A row of power switches on a circuit board has to give its heat to an aluminium cover. We need the piece that fills the gap between them.

The cover has a raised flat land, 42 x 8 mm with 2 mm corner radii. The board's face lies parallel to it, 1.5 mm away once the cover is screwed down; that gap varies by a tenth or so with tolerances. The board is held by four small M2 screws and must not be bent. The piece has to stay in place on the cover while the cover is being fitted, and must insulate electrically. The board may reach 85 °C. One per joint, 2,000 a year.

The gap varies, so a rigid spacer would either miss the board or bend it. A very soft, ceramic-filled silicone sheet takes up the difference, insulates, and clings to the land by its own tack until the cover is closed.

The sheet is 2 mm thick. In the 1.5 mm gap it is squeezed by a quarter, so it still presses when the gap is a tenth wide of nominal. A 1.5 mm sheet would lose contact in that case.

The outline follows the land, 42 x 8 mm with 2 mm corners, which uses all the metal that is there to take heat. A flat piece with rounded corners and no holes is cut in one stroke on a steel-rule die.

The part in FreeCAD (millimetres):

```python
"""Thermal pad."""

import FreeCAD as App
import Part
from FreeCAD import Vector

PAD_W = 42
PAD_D = 8
PAD_R = 2
PAD_T = 2

pad = Part.makeBox(PAD_W, PAD_D, PAD_T, Vector(-PAD_W / 2, -PAD_D / 2, 0))
corners = [e for e in pad.Edges if abs(e.CenterOfMass.z - PAD_T / 2) < 1e-6]
pad = pad.makeFillet(PAD_R, corners)

result = pad
Part.show(result)
```
